This ring finishes a submersible's bow, clamps what lies behind it and takes the knocks from the ship's side.

The datum is the flat front of the rim plate it bears on, with y across and z up from the bow's axis. Twelve M10 bolts, 100 mm long, go through the ring and the 6 mm plate into pillars tapped 28 mm deep, at y = 358 cos 30k°, z = 302 sin 30k°. The fairing shells end 3 mm behind the datum, 373 x 315 mm in half axes outside, and widen by about 0.4 mm for each millimetre aft; their edges must be covered. Inside, a sheet liner ends on the datum, an oval of four tangent arcs with half axes of 320 x 264 mm and radii of 231.7 mm to port and starboard and 368.6 mm above and below, and the opening should continue it.

A push of 1.25 kN on the ring tips the vehicle on deck, so expect that much. Six a year.

A thick oval ring with soft edges, six times a year, is a job for sand casting. A356 pours well and keeps the bow light.

The ring is 776 x 664 mm outside and 82 mm deep, with 1.5° of draft inside and out. The back is machined 12 mm deep, up to 7 mm from the outer edge. The floor of that rebate bears on the rim plate, and the skirt that remains covers the last 9 mm of the shells. The bore meets the liner within 0.3 mm and opens forward with the draft.

The front edges have radii of 27 mm inside and 17 mm outside, so a knock on them meets no corner. Between them about 21 mm stays flat, just enough for the bolts' 18 mm seats. These are cut, because a cast surface is no seat for a head, and go 11 mm deep, so that the 10 mm socket heads lie 1 mm below the front. A spot face of 1.5 mm would clean the skin but leave them 8.5 mm proud, and a knock from ahead would land on them first.

That leaves 59 mm under each head. With the 6 mm plate, a 90 mm bolt reaches 25 mm into its pillar. The brief's 100 mm bolt would reach 35 mm, past the 28 mm of thread, and bottom before it clamped the ring. So the designer of the bow's assembly is asked for twelve M10 bolts 90 mm long in their place.

The model, in CadQuery:

```python
"""Bow ring: x across, y up, z forward from its back. The brief's datum, the rim plate's front, lies at z = 12."""

from math import atan2, cos, degrees, hypot, pi, radians, sin, tan
import cadquery as cq

CLEAR = {2.5: 2.9, 3: 3.4, 4: 4.5, 5: 5.5, 6: 6.6, 8: 9, 10: 11, 12: 13.5, 20: 22}


class BOW:
    a, b, bolts = 358, 302, 12
    back, floor, face = 1420, 1432, 1502
    outer, rebate, bore = 30, 23, -38
    outer_round, inner_round = 17, 27


class BOLT_SEAT:
    d, deep = 18, 11  # sinks each ring bolt's 10 mm head below the front; needs bolts M10 x 90, not the brief's 100


def oval(offset):
    """Four tangent arcs about the bow's centre, long axis along x."""
    end, side, corner = oval_arcs()
    r_end, r_side = BOW.a - end + offset, BOW.b + side + offset
    x, y = end + r_end * cos(corner), r_end * sin(corner)
    return (
        cq.Workplane("XY")
        .moveTo(x, -y)
        .threePointArc((end + r_end, 0), (x, y))
        .threePointArc((0, r_side - side), (-x, y))
        .threePointArc((-end - r_end, 0), (-x, -y))
        .threePointArc((0, side - r_side), (x, -y))
        .close()
    )


def oval_arcs():
    """How far the centres of the end arcs and of the side arcs lie from the middle, and the angle at which the arcs meet."""
    share = (BOW.a - BOW.b) * (BOW.a + BOW.b + hypot(BOW.a, BOW.b)) / 2
    return share / BOW.a, share / BOW.b, atan2(BOW.a, BOW.b)


BOW_BOLTS = [(BOW.a * cos(2 * pi * k / BOW.bolts), BOW.b * sin(2 * pi * k / BOW.bolts)) for k in range(BOW.bolts)]


def ring_arc(radius, start, angle):
    """One arc of the ring about the origin, from the start angle on; the radius is that of the bolt line."""
    long = BOW.face - BOW.back
    draft = long * tan(radians(1.5))
    inner, outer = radius + BOW.bore, radius + BOW.outer
    section = (
        cq.Sketch()
        .polygon([(inner, 0), (outer, 0), (outer - draft, long), (inner + draft, long), (inner, 0)])
        .vertices(">(-1,1,0)")
        .fillet(BOW.inner_round)
        .reset()
        .vertices(">(1,1,0)")
        .fillet(BOW.outer_round)
        .reset()
    )
    return (
        cq.Workplane("XZ")
        .placeSketch(section)
        .revolve(angle, (0, 0), (0, 1))
        .rotate((0, 0, 0), (0, 0, 1), start)
    )


def ring_blank():
    """The bow ring as cast, z forward from its back."""
    end, side, corner = oval_arcs()
    turn = degrees(corner)
    end_arc = ring_arc(BOW.a - end, -turn, 2 * turn).translate((end, 0, 0))
    side_arc = ring_arc(BOW.b + side, turn, 180 - 2 * turn).translate((0, -side, 0))
    half = end_arc.union(side_arc)
    return half.union(half.rotate((0, 0, 0), (0, 0, 1), 180))


result = (
    ring_blank()
    .cut(oval(BOW.rebate).extrude(BOW.floor - BOW.back))
    .copyWorkplane(cq.Workplane("XY", origin=(0, 0, BOW.face - BOW.back)))
    .pushPoints(BOW_BOLTS)
    .cboreHole(CLEAR[10], BOLT_SEAT.d, BOLT_SEAT.deep)
)
```
